The plastic nose box of a survey helicopter hangs from the airframe by its rear wall, and this part spreads the upper fixing's pull across that wall from inside. Two M3 threads lie in the airframe behind the wall, 20 mm to each side of the centre; their line is the datum. The wall's inner face is flat for 148 mm between its corners. Stiffening ribs end 5.2 mm below the datum, a ledge starts 6.6 mm above it, and the part must pass down through an opening 151.6 mm wide. In a 3 g landing with 2 kg at the camera, the side walls pull forward with about 270 N, half near each end. Twenty-five are needed a year.

Two screws near the middle have to hold side walls that pull near the corners, so this is a beam with overhanging ends. I saw it from 10 mm square 6061 bar, 147 mm long, which nearly fills the flat of the wall and fits between ribs and ledge.

Each end carries 135 N at 53.5 mm from its screw, or 7.2 N m. The weakest section is at the 3.4 mm screw hole: (10 − 3.4) × 10² / 6 = 110 mm³, so the stress is 66 MPa, well below the alloy's yield of about 275 MPa.

Stiffness matters more, because the wall follows the bar. The ends bend up to 0.26 mm, counting the bow between the screws. A bar 5 mm thick would bend eight times as far, about 2 mm.

Two plain drilled holes are the only machining after the saw.

The model, in OpenSCAD:

```openscad
// Box bar. Lies inside the rear wall under the upper screws, and holds the side walls back at their corners

$fn = 96;

CLEAR_3 = 3.4;   // clearance hole for M3
BAR = 10;        // side of the square bar
BAR_HOLE_X = 20;
BOX_W = 160;
BOX_R = 6;
BOX_BAR_L = BOX_W - 2 * BOX_R - 1;
eps = 0.01;

difference() {
    cube([BOX_BAR_L, BAR, BAR], center = true);
    for (s = [1, -1])
        translate([s * BAR_HOLE_X, 0, 0])
            rotate([90, 0, 0])
                cylinder(d = CLEAR_3, h = BAR + 2 * eps, center = true);
}
```
